Two of these form the sides of a gripper's head and carry everything that moves in it. One piece should serve both sides, turned over about the rod. Datum: centre of the body's front face.

- Inner faces are 21 apart, with jaws 20.7 wide between them.
- Body: corner pockets 0.8 deep from 10.5 above and below the axis; M4 screws at 15.5 out and 15.5 up and down, reaching 5.7 past the face.
- Pivots: 5 m6 dowels, 32 long, at 22 ahead and 14 above and below. Alternative place: 28.3 and 16.5.
- A bronze slider, 6.95 x 7.5 x 3.3, runs 3.5 off the axis, its centre going from 5.2 to 31.5.
- Outside, a 1.9 thick stop plate slides 16 mm on a 25 wide tongue, under M4 x 6 screws at 28.8 ahead and 7.8 up and down.

Each pivot takes up to 1,300 N. The head may be 55 wide over the screw heads. 2,400 a year.

A pivot hole 5.6 deep has to carry up to 1,300 N. Chamfers leave about 4.5 of that in full contact, so it sees 58 MPa even if one plate took it all. 7075-T6 stands that, stays light, and takes a hard anodised skin for the slider.

The plate is 10 thick and milled. Guide groove and pivot holes are cut in one set-up, since their spacing sets the jaws' motion. The groove is 7 wide, 3.5 deep and blind, so the slider cannot escape.

Holes on the guide's side are 4.98 and hold their dowel fast; those on the other side are 5.02 and slip. Turned over, each plate therefore carries one pivot and receives the other. There are two pairs of holes, one for each pivot place. A third pair, at 34.1 ahead and 16 up and down, would serve no pivot and leave only 0.8 of wall beside the alternative pivot's holes.

Two 0.8 feet locate the plate in the body's pockets. The outer recess is as deep as the stop plate, which lies flush. One stop screw's drilling breaks into the guide's edge, but the screw ends 0.5 short of it.

The model, in CadQuery:

```python
"""Side plate. Its inner face is y = 0. The near plate is the same piece, turned over about the rod."""

from math import radians, tan
import cadquery as cq

LEAD_IN = 0.3
DRILL_POINT = 140
M4 = (4, 0.7, 3.3, 4.5)
BLOCK = 41
FOOT_FROM, FOOT_H, FOOT_R = 10.5, 0.8, 3  # corner pockets that take the side plates' feet
TIE_AT = 15.5
PIN_D = 5
PIVOT_PRESS = 0.02
PIN_SLIP = 0.02
PIN_DRILL_D, REAM_SHORT = 4.8, 0.5  # a dowel is pressed down onto the flat floor that the drill leaves
PIN_OFFSET = 3.5
SLIDE_W = 7
GAP = 21
PLATE_L, PLATE_T, PLATE_R, PLATE_EDGE = 38, (BLOCK - GAP) / 2, 5, 0.7
GUIDE_FROM, GUIDE_TO, GUIDE_DEPTH, GUIDE_R = 0.8, 36.5, 3.5, 1.7  # blind groove for the slide bush
PIVOT_X, PIVOT_Z = 22, 14
SPARE_X, SPARE_Z = 6.3, 2.5  # second pivot, from the first: on it, and with 1.5 less stroke, a jaw opens half as far
PIVOT_HOLES = [(PIVOT_X, PIVOT_Z), (PIVOT_X + SPARE_X, PIVOT_Z + SPARE_Z)]
PIVOT_DEPTH = 5.6
PIVOT_FITS = {-1: PIN_D - PIVOT_PRESS, 1: PIN_D + PIN_SLIP}  # a pivot pin is fast in the hole on the guide's side, and slips into the other plate's
TIE_THREAD, TIE_DRILL, FOOT_PLAY = 8, 9.3, 0.05
STOP_THREAD, STOP_DRILL = 5.2, 6.3  # the screws end 0.5 short of the guide
STOP_T, STOP_BACK, STOP_NECK, TONGUE_W = 1.9, 7.2, 26.4, 25
TONGUE_R, STOP_ROOT_R, STOP_PLAY = 4, 3, 0.3
STOP_SCREW_X = 28.8
STOP_SCREW_Z = 7.8


def blind_hole(d, depth, drill_d, drill_depth, point=DRILL_POINT, lead_in=LEAD_IN):
    """A tapped or reamed hole below z = 0, with its lead-in and the drilled end under it."""
    tip = drill_depth + drill_d / 2 * tan(radians(90 - point / 2))
    return (
        cq.Workplane("XZ")
        .polyline([
            (0, 0),
            (d / 2 + lead_in, 0),
            (d / 2, -lead_in),
            (d / 2, -depth),
            (drill_d / 2, -depth),
            (drill_d / 2, -drill_depth),
            (0, -tip),
        ])
        .close()
        .revolve(360, (0, 0), (0, 1))
        .val()
    )


def dowel_hole(d, depth):
    """A reamed hole below z = 0 with a flat floor."""
    return blind_hole(d, depth - REAM_SHORT, PIN_DRILL_D, depth, point=180)


def holes(workplane, points, hole):
    """The same hole at each point of a workplane whose normal points out of the metal."""
    return workplane.pushPoints(points).eachpoint(lambda loc: hole.moved(loc), useLocalCoordinates=True)


def foot_clearance():
    """The space between the two feet of the side plate."""
    inner, radius = FOOT_FROM + FOOT_PLAY, FOOT_R + FOOT_PLAY
    return (
        cq.Workplane("YZ")
        .moveTo(PLATE_T + 1, 0)
        .lineTo(PLATE_T + 1, inner)
        .lineTo(radius, inner)
        .tangentArcPoint((0, inner + radius), relative=False)
        .lineTo(-radius, inner + radius)
        .lineTo(-radius, 0)
        .mirrorX()
        .extrude(-FOOT_H)
    )


def stop_recess():
    """The recess that the stop plate slides in, open past the plate's edges."""
    back, neck = STOP_BACK - STOP_PLAY, STOP_NECK - STOP_PLAY
    half_width = TONGUE_W / 2 + STOP_PLAY
    tongue_r, root_r = TONGUE_R + STOP_PLAY, STOP_ROOT_R - STOP_PLAY
    return (
        cq.Workplane("XZ", origin=(0, PLATE_T, 0))
        .moveTo(2 * PLATE_L, 0)
        .lineTo(2 * PLATE_L, BLOCK)
        .lineTo(neck, BLOCK)
        .lineTo(neck, half_width + root_r)
        .tangentArcPoint((neck - root_r, half_width), relative=False)
        .lineTo(back + tongue_r, half_width)
        .tangentArcPoint((back, half_width - tongue_r), relative=False)
        .lineTo(back, 0)
        .mirrorX()
        .extrude(STOP_T)
    )


plate = (
    cq.Workplane("XY", origin=(-FOOT_H, 0, 0))
    .box(PLATE_L + FOOT_H, PLATE_T, BLOCK, centered=(False, False, True))
    .edges("|Y and >X")
    .fillet(PLATE_R)
    .faces("<Y")
    .edges("not <X")
    .chamfer(PLATE_EDGE)
)
plate = plate.cut(foot_clearance()).cut(stop_recess())

guide = (
    cq.Workplane("XZ", origin=((GUIDE_FROM + GUIDE_TO) / 2, 0, -PIN_OFFSET))
    .rect(GUIDE_TO - GUIDE_FROM, SLIDE_W)
    .extrude(-GUIDE_DEPTH)
    .edges("|Y")
    .fillet(GUIDE_R)
)
plate = plate.cut(guide)
guide_rim = plate.faces("<Y").val().innerWires()[0].Edges()
plate = plate.newObject(guide_rim).chamfer(LEAD_IN)

for side, d in PIVOT_FITS.items():
    points = [(x, side * z) for x, z in PIVOT_HOLES]
    plate = plate.cut(holes(cq.Workplane("XZ"), points, dowel_hole(d, PIVOT_DEPTH)))

plate = plate.cut(
    holes(
        cq.Workplane("ZX", origin=(0, PLATE_T - STOP_T, 0)),
        [(side * STOP_SCREW_Z, STOP_SCREW_X) for side in (1, -1)],
        blind_hole(M4[0], STOP_THREAD, M4[2], STOP_DRILL),
    )
)
plate = plate.cut(
    holes(
        cq.Workplane("ZY", origin=(-FOOT_H, 0, 0)),
        [(side * TIE_AT, TIE_AT - GAP / 2) for side in (1, -1)],
        blind_hole(M4[0], TIE_THREAD, M4[2], TIE_DRILL),
    )
)

result = plate
```
